Soldered to a caliper's circuit board, this part connects the underside of a coin cell and presses the cell up against its door with about 1.1 N. Taking the cell's centre and the board's top as datum, the cell's negative face is 13 mm across and lies 1.35 mm up; the plastic floor between them has an opening 4 mm wide that runs from 5 mm on one side of the centre to 4 mm on the other, and beyond the 5 mm end only 0.25 mm is free above the board. The cell is changed by hand, now and then, in a dry but dusty bay, and 100,000 contacts a year are needed.

There is only 1.35 mm of height, so the spring has to lie down. I use a leaf: a flat foot 2.6 mm long that fits under the plastic floor, an arm that rises through the opening, and a rounded crest near the cell's centre. The end turns down again, so a cell slid in from either side does not catch it.

The leaf is spring steel, 0.15 × 3 mm. From foot to crest it is about 5.9 mm long and gives roughly 2.5 N/mm, so 1.1 N takes 0.45 mm of bend and about 570 MPa. It is drawn nearly as fitted, with the crest 1.4 mm up; the die bends the foot about 4 degrees steeper to supply the force.

A progressive die makes it, with inside radii of six thicknesses. Nickel plating takes solder and keeps the contact clean, and baking guards the steel against hydrogen.

The part in FreeCAD (millimetres):

```python
"""Minus contact."""

import math

import FreeCAD as App
import Part
from FreeCAD import Vector

BEND_RATIO = 6  # inside radius over thickness
CONTACT_W = 3
LEAF_T = 0.15
LEAF_PATH = [(-7.6, 0), (-5, 0), (1, 1.3), (3.2, 0.2)]
path = LEAF_PATH
thickness = LEAF_T
width = CONTACT_W

points = [Vector(x, 0, z + thickness / 2) for x, z in path]
radius = (BEND_RATIO + 0.5) * thickness

edges = []
start = points[0]
for before, corner, after in zip(points, points[1:], points[2:]):
    back = (before - corner).normalize()
    ahead = (after - corner).normalize()
    half = back.getAngle(ahead) / 2
    setback = radius / math.tan(half)
    bend_start = corner + back * setback
    bend_end = corner + ahead * setback
    bend_mid = corner + (back + ahead).normalize() * (radius / math.sin(half) - radius)
    edges.append(Part.LineSegment(start, bend_start).toShape())
    edges.append(Part.Arc(bend_start, bend_mid, bend_end).toShape())
    start = bend_end
edges.append(Part.LineSegment(start, points[-1]).toShape())
middle = Part.Wire(edges)

corners = [
    points[0] + Vector(0, y * width / 2, z * thickness / 2)
    for y, z in [(-1, -1), (1, -1), (1, 1), (-1, 1), (-1, -1)]
]
profile = Part.makePolygon(corners)

result = middle.makePipeShell([profile], True, False).removeSplitter()
Part.show(result)
```
